A robot gripper's own tips are too short to hold a microplate, so each gets an extension. Two per robot, 200 a year.

The gripper's tip offers a flat outer face, 12 mm wide and 18 mm high, with two M3 threads 6 mm deep, one above the other and 8 mm apart. Measure down from the upper thread. The face begins 5 mm above that thread; over it the tip juts out, so the extension can't reach higher. The extension lies against that face, on the side away from the plate. The plate is 14.4 mm high and stands on a floor that is about 71 mm down when the gripper closes, so it bears on the finger about 62 mm down. A rubber pad 12 mm wide, 28 high and 1.5 thick is to be stuck on the inner side, with its middle 54 mm down.

Plates stand side by side with 18.5 mm between them, and the open finger has to go down into that gap without touching either one. The grip pushes outward on the pad with up to 100 N. Laboratories change or replace these parts themselves with a hex key.

The gap between plates limits the thickness. With 7 mm of aluminium and the 1.5 mm pad the finger fills 8.5 of 18.5 mm, which leaves 5 mm on each side. A 3 mm chamfer at the lower outer edge helps it in.

It is a straight bar, 74 x 12 x 7 mm, milled from 6061-T6 and anodised black. At 200 a year that needs no special tool. It ends 69 mm below the upper screw, so it stays about 2 mm above the floor, and the 28 mm pad covers the gripping height with 1 mm left below it.

Two M3 screws, countersunk from outside, leave nothing to catch a neighbouring plate. They lie 5 and 13 mm below the top.

The weakest section is at the lower screw: 100 N x 54 mm = 5.4 N m gives about 90 MPa, a third of the alloy's yield. The grip pulls the finger off its seat, so the lower screw takes about 450 N, which M3 bears.

CAD program (CadQuery, mm):

```python
"""Finger. z points up and x outward, away from the plate; the upper screw is at z = -274 and the seat on the gripper's tip at x = 47."""

import cadquery as cq

TIP_T = 12
FINGER_X = 47
FINGER_Z = (-343, -269)
FINGER_T = 7
CLEARANCE = 3.4
SINK = 6.8

FINGER_SCREWS = [FINGER_Z[1] - 5, FINGER_Z[1] - 13]

finger = (
    cq.Workplane("XY", origin=(FINGER_X, 0, FINGER_Z[0]))
    .box(FINGER_T, TIP_T, FINGER_Z[1] - FINGER_Z[0], centered=(False, True, False))
    .edges(">X and >Z")
    .chamfer(1)
    .edges(">X and <Z")
    .chamfer(3)
    .edges("<X and <Z")
    .chamfer(0.5)
)

finger = (
    finger.copyWorkplane(cq.Workplane("YZ", origin=(FINGER_X + FINGER_T, 0, 0)))
    .pushPoints([(0, z) for z in FINGER_SCREWS])
    .cskHole(CLEARANCE, SINK, 90)
)

result = finger
```
